Each boom of a wearable lifting aid is a 22 mm aluminium tube with an 18 mm bore, standing in a socket with a 22.2 mm bore. Design the insert that closes and stiffens its root.

Take the tube's end face as datum. An M6 screw comes up through the socket's floor along the axis and has to pull the tube down. An M4 cross bolt passes through tube and insert 22 mm up, in the plane of bending, and needs clearance. The socket's mouth is 28 mm up; there the boom carries 49 N m at the rated load, and twice that in a proof test. The insert may stand up to 1 mm below the tube's end, where it meets the socket's floor. It can be bonded in. Keep it light, since it is worn. We need 4,000 a year.

The cross bolt's holes cut the tube where it is stressed most. On the tube's net section alone, 49 N m would be about 119 MPa. With a bonded liner sharing the load it falls to about 83, so the insert is a liner as well as a nut.

It is turned from 6061-T6. The spigot is 17.8 mm across, which leaves 0.1 mm a side for epoxy, and 36 mm long, so it ends 8 mm beyond the socket's mouth. The material near the axis does little in bending, so a 14 mm bore, 26 mm deep, takes out about 11 g and leaves a 1.9 mm wall.

The solid end is tapped M6 over some 8.6 mm. A flange 1 mm thick and 21.8 mm across stops the insert at the tube's end while it is bonded; the screw's pull then reaches the tube through the glue. The 4.5 mm cross hole is drilled in a jig.

CAD program (build123d, mm):

```python
"""Root plug. Lines the boom past the cross bolt and the socket's mouth, where the moment is greatest; the end screw draws it to the socket's floor.
It is bonded in up to its flange, with a waxed pin through both cross holes while the epoxy cures."""

from build123d import *

CLEAR_M4 = 4.5
SOCKET_FLOOR = 3
CROSS_BOLT_AT = 26
BOOM_D = 22
BOOM_WALL = 2
PLUG_FLANGE, PLUG_SPIGOT, PLUG_BORE, PLUG_BORE_DEPTH, BOND_GAP = 1, 36, 14, 26, 0.2
LEAD_IN, DRILL_POINT = 0.5, 118
ALONG_X = Rot(0, 90, 0)


def turned(steps):
    """A stepped shaft along z, from rows of (diameter, from, to)."""
    with BuildPart() as shaft:
        for d, z0, z1 in steps:
            with Locations((0, 0, (z0 + z1) / 2)):
                Cylinder(d / 2, z1 - z0)
    return shaft.part


def rims(piece, d, *heights):
    """The round edges of that diameter at those heights."""
    return [e for e in piece.edges().filter_by(GeomType.CIRCLE)
            if abs(2 * e.radius - d) < 1e-3 and any(abs(e.arc_center.Z - z) < 1e-3 for z in heights)]


BOOM_BORE = BOOM_D - 2 * BOOM_WALL
PLUG_D = BOOM_BORE - BOND_GAP
ROOT_BOLT = CROSS_BOLT_AT - SOCKET_FLOOR - PLUG_FLANGE
PLUG_CROSS_HOLE = Pos(PLUG_D / 2, 0, ROOT_BOLT) * ALONG_X

with BuildPart() as plug:
    add(turned([(BOOM_D - BOND_GAP, -PLUG_FLANGE, 0), (PLUG_D, 0, PLUG_SPIGOT)]))
    chamfer(rims(plug, PLUG_D, PLUG_SPIGOT), LEAD_IN)
    with Locations((0, 0, PLUG_SPIGOT)):
        Hole(PLUG_BORE / 2, PLUG_BORE_DEPTH)
    with Locations((0, 0, PLUG_SPIGOT - PLUG_BORE_DEPTH)):
        CounterSinkHole(6 / 2, PLUG_BORE / 2, counter_sink_angle=DRILL_POINT)
    with Locations(PLUG_CROSS_HOLE):
        Hole(CLEAR_M4 / 2)

result = plug.part
```
